Power button on the chest of a children's robot. It passes a finger's push to a small switch.

- Datum: centre of the pad that carries the frame round the button; z toward the front (mm).
- The frame's opening is a rounded square, 17.3 wide at z −2 and 17.0 at z 8. The frame's rear face, at z −1.2, can stop the button.
- The frame's front face is at z 6 in the centre and leans back 4°.
- Switch: plunger top at z −1.1, travel 0.25, force 3 N.
- The switch's board, FR4, 40 × 14 × 1.2, has its front face at z −6.1. It is screwed to posts 4.4 across at x ±16.7, which stand on that face.
- A child may push with 50 N, and the switch must survive.
- Needed: 30,000 a year.

The switch clicks at 3 N but may get 50 N, so the button needs a second way to land. Two feet reach out sideways and stop 0.75 mm above the board: 0.3 mm of play, 0.25 mm of switch travel, and 0.2 mm that the board gives. After that the feet carry the push. They land about 1 mm from the posts, where the board hardly bends. At 25 N each, 3 mm out from the flange, their 2.8 × 2.55 mm section sees about 25 MPa, which ABS bears.

Until the feet land, though, the whole push goes through the switch, which must bend the board 0.2 mm further at its middle than at the feet. For 1.2 mm of FR4 (20 GPa), 14 wide and 33.4 between the screws, that takes 16 N if the board's ends can tilt, and 49 N if the screws hold them flat. So the feet alone don't make the switch safe at 50 N: it must be a type whose maker allows 50 N on the plunger.

The cap is a hollow moulding, 16.6 mm wide, with side walls of about 1.6 mm. Its bevelled face stands 0.4 mm proud of the frame. A flange 19.2 mm wide catches behind the frame, so the button floats with no spring or hinge; the switch pushes it back. A cross-shaped stem meets the plunger, stiff but thin enough not to sink the face.

The part in CadQuery (millimetres):

```python
"""Button. It floats between the surround and the switch; two feet land beside the board's screws, and take a hard push off the switch."""

import math
import cadquery as cq

DRAFT = 0.6  # degrees on ribs, bosses and cores
SMALL_BOSS = 4.4
BUTTON_Y = -52.6
BUTTON_TILT = 4
BUTTON_HALF = 8.3
BUTTON_FULL = 3.4
BUTTON_PAD, BUTTON_FLANGE, BUTTON_BOARD_Y = -46.6, 1.2, -40.5
BUTTON_PLAY, SWITCH_TRAVEL, OVERTRAVEL = 0.3, 0.25, 0.2  # to the plunger, on to the click, and on to the button's feet as the board gives
BUTTON_HOLES = 33.4
SWITCH_H = 5


def sin(degrees):
    return math.sin(math.radians(degrees))


def cos(degrees):
    return math.cos(math.radians(degrees))


def tan(degrees):
    return math.tan(math.radians(degrees))


BUTTON_TRAVEL = BUTTON_PLAY + SWITCH_TRAVEL


def blade(tip, long, width, height):
    """A rib: a rectangle at its tip, thickening along z."""
    grow = 2 * long * tan(DRAFT)
    return (
        cq.Workplane("XY", origin=(0, 0, tip))
        .rect(width, height)
        .workplane(offset=long)
        .rect(width + grow, height + grow)
        .loft()
    )


def button_outline(plane, half, count=24):
    """A closed smooth outline about the plane's origin: fullness 2 is an ellipse, 4 nearly a rounded square."""
    points = []
    for k in range(count):
        c, s = cos(-90 + 360 * k / count), sin(-90 + 360 * k / count)
        r = half * (abs(c) ** BUTTON_FULL + abs(s) ** BUTTON_FULL) ** (-1 / BUTTON_FULL)
        points.append((c * r, s * r))
    return cq.Workplane(plane).spline(points, periodic=True, parameters=list(range(count + 1)), makeWire=True).val()


def level(z):
    return cq.Plane.XY(origin=(0, 0, z))


def button_face(below):
    """The leaning face of button and surround, seen from the pad in the shell."""
    return cq.Plane(origin=(0, 0, BUTTON_PAD - BUTTON_Y - below), xDir=(1, 0, 0), normal=(0, sin(BUTTON_TILT), cos(BUTTON_TILT)))


back, board = -2 * BUTTON_FLANGE, BUTTON_PAD - BUTTON_BOARD_Y
stem, foot, reach = board + SWITCH_H + BUTTON_PLAY, board + BUTTON_TRAVEL + OVERTRAVEL, (BUTTON_HOLES - SMALL_BOSS) / 2 - 0.9

cap = cq.Solid.makeLoft(
    [
        button_outline(level(-BUTTON_FLANGE), BUTTON_HALF + 0.1),
        button_outline(button_face(0.1), BUTTON_HALF),
        button_outline(button_face(-0.4), BUTTON_HALF - 0.5),
    ],
    True,
)
flange = cq.Workplane(level(back)).add(button_outline(level(back), BUTTON_HALF + 1.3)).toPending().extrude(BUTTON_FLANGE)
core = cq.Solid.makeLoft(
    [
        button_outline(level(back - 1), BUTTON_HALF - 1.4),
        button_outline(button_face(1.4), BUTTON_HALF - 1.6),
    ]
)
button = cq.Workplane(obj=cap).union(flange).cut(cq.Workplane(obj=core))

for w, h in ((2.5, 0.5), (0.5, 2.5)):
    button = button.union(blade(stem, BUTTON_PAD - BUTTON_Y - stem - 0.6, 2 * w, 2 * h))

leg = (
    cq.Workplane("XZ")
    .polyline(
        [
            (BUTTON_HALF - 1, back + 1),
            (BUTTON_HALF - 0.9, foot + 1.4),
            (reach - 2, foot + 1.4),
            (reach - 1.9, foot),
            (reach - 0.1, foot),
            (reach, back + 1),
        ]
    )
    .close()
    .extrude(1.4, both=True)
)
button = button.union(leg).union(leg.mirror("YZ"))

result = button
```
